We need an adjustable push rod for the latch on a drone's folding arm. Take the axis of the swivel barrel at one end as zero. The barrel is 8 mm in diameter and sits in a fork with a 4.4 mm slot, which the rod passes through. At the other end is an eye: its face is 43.1 mm from zero, and its own pin's surface begins at 52.6. Barrel and eye will be tapped to suit you, up to M4.

The rod carries 1.2 kN of compression, and 1.9 kN each time the latch closes. That force depends on the length, so one turn may alter the distance between barrel and eye by no more than 0.25 mm, with both ends still connected. The setting must be lockable and reachable with an open spanner.

An ordinary thread moves too far in a turn, and opposite threads move further still. Two threads of the same hand and different pitch subtract instead: M4 × 0.7 in the barrel and M4 × 0.5 in the eye give 0.2 mm a turn.

The 4.4 mm slot allows a 4 mm rod. Even if it were as thin throughout as the core of its coarse thread, it would buckle over 55 mm at about π² × 200,000 × 4.8 / 55² = 3.1 kN, above the peak load. That core, 7.7 mm², sees 1900 / 7.7 = 247 MPa. The rod is turned from 420 stainless and hardened to 48 HRC, which leaves ample margin and resists rust.

It is 54 mm long and starts 3.5 mm behind the barrel's axis, so it ends 2 mm short of the eye's pin. The fine thread is 14 mm long and takes a jam nut as well. Between the threads, two flats 3 mm apart and 6 mm long take the spanner.

The part in OpenSCAD (millimetres):

```openscad
// Link rod. M4 at z = 0, the end 3.5 behind the barrel's axis, and M4 x 0.5 at the far end: a turn at the flats alters the link by 0.2.

$fn = 96;

LEAD_IN = 0.5;
ROD_D = 4;
ROD_LEN = 54;
ROD_FLATS = [3, 32, 38];
SIDES = [-1, 1];

// It is set 0.3 longer than free of play, and pushes the joint shut with 1.2 kN; at dead centre the lever springs 0.17 more. Drawn unstrained
across = ROD_FLATS[0];
start = ROD_FLATS[1];
end = ROD_FLATS[2];

module chamfered_rod(d, length, c) {
    rotate_extrude()
        polygon([
            [0, 0],
            [d / 2 - c, 0],
            [d / 2, c],
            [d / 2, length - c],
            [d / 2 - c, length],
            [0, length]
        ]);
}

difference() {
    chamfered_rod(ROD_D, ROD_LEN, LEAD_IN);
    for (s = SIDES)
        translate([0, s * (across + ROD_D) / 2, (start + end) / 2])
            cube([2 * ROD_D, ROD_D, end - start], center = true);
}
```
